- In a toy robot's claw, it moves three finger levers together as it slides 4 mm along the wrist.
- Datum: the wrist's axis, and the middle of the levers' ends.
- Levers: three round ends, 4 mm in diameter and 5 mm wide, spaced 120° apart, with centres 6.0 to 6.2 mm from the axis. They swing about 21° in all.
- Above: a rod pushes with an 8 x 3 mm shoulder, 3.7 mm up. Its 2.8 mm pin reaches 9 mm further down.
- Below: a coil spring, 8.5 mm outside and 7.1 mm inside, pushes up from a seat that is 12.6 mm down with the claw shut. It is then 8.9 mm long.
- It slides in a bore that narrows to 18 mm.
- Forces: spring 6 to 12 N, shared by the levers. Fingers held shut: about 65 N per lever.
- 50,000 a year, greased.

A ring groove serves all three levers at once, and the spool may turn freely. The groove is 4.14 mm high at its neck and opens slightly outward, so the 4 mm ends roll in it with little slack. Its neck is 6 mm across, and the 17 mm flanges reach past the levers' ends but clear the bore.

A 3 mm hole runs on the rod's pin. Below, a 6.5 mm spigot, 2 mm long, centres the spring.

The lower flange is about 1.6 mm thick, the upper one 2.6 mm. In normal use each lever brings 4 N, a few MPa. At 65 N an upper flange of 1.6 mm would see roughly 65 x 3.2 / (6 x 1.6² / 6) = 81 MPa, beyond acetal's yield. It is therefore 1 mm thicker, upward: 65 x 3.2 / (6 x 2.6² / 6) = 31 MPa, about half of yield. The rod's designer is asked to set the rod's shoulder 4.7 mm up instead of 3.7 mm, with the same 9 mm pin; the bore has room for this.

The groove is an undercut along the axis, so the mould parts across it, and a slide forms the hole. Acetal gives low friction against the levers, which are ABS. The rod is acetal too, a pair that wears and squeaks when dry, so its pin needs the grease.

The part in CadQuery (millimetres):

```python
"""Spool. Takes the fingers' tails in its groove. The pushrod presses it down to open them; the spring below shuts them, and gives way to what they grip."""

import cadquery as cq

ROD_THICK = 3
TAIL_KNOB = 2
SPOOL_HALF = 3.7
SPOOL_TOP = 4.7  # the upper flange is thicker, for the rod's push on fingers that are held shut
CLAW_SPRING_D = 8.5
CLAW_WIRE = 0.7

spigot, bore = CLAW_SPRING_D / 2 - CLAW_WIRE - 0.3, ROD_THICK / 2

spool = (
    cq.Workplane("XZ")
    .polyline([
        (bore, SPOOL_TOP),
        (CLAW_SPRING_D / 2, SPOOL_TOP),
        (8.5, SPOOL_TOP - 0.2),
        (8.5, TAIL_KNOB + 0.15),
        (3, TAIL_KNOB + 0.07),
        (3, -TAIL_KNOB - 0.07),
        (8.5, -TAIL_KNOB - 0.15),
        (8.5, -SPOOL_HALF + 0.2),
        (CLAW_SPRING_D / 2, -SPOOL_HALF),
        (spigot, -SPOOL_HALF),
        (spigot, -SPOOL_HALF - 1.5),
        (spigot - 0.5, -SPOOL_HALF - 2),
        (bore, -SPOOL_HALF - 2),
    ])
    .close()
    .revolve(360, (0, 0), (0, 1))
)

result = spool
```
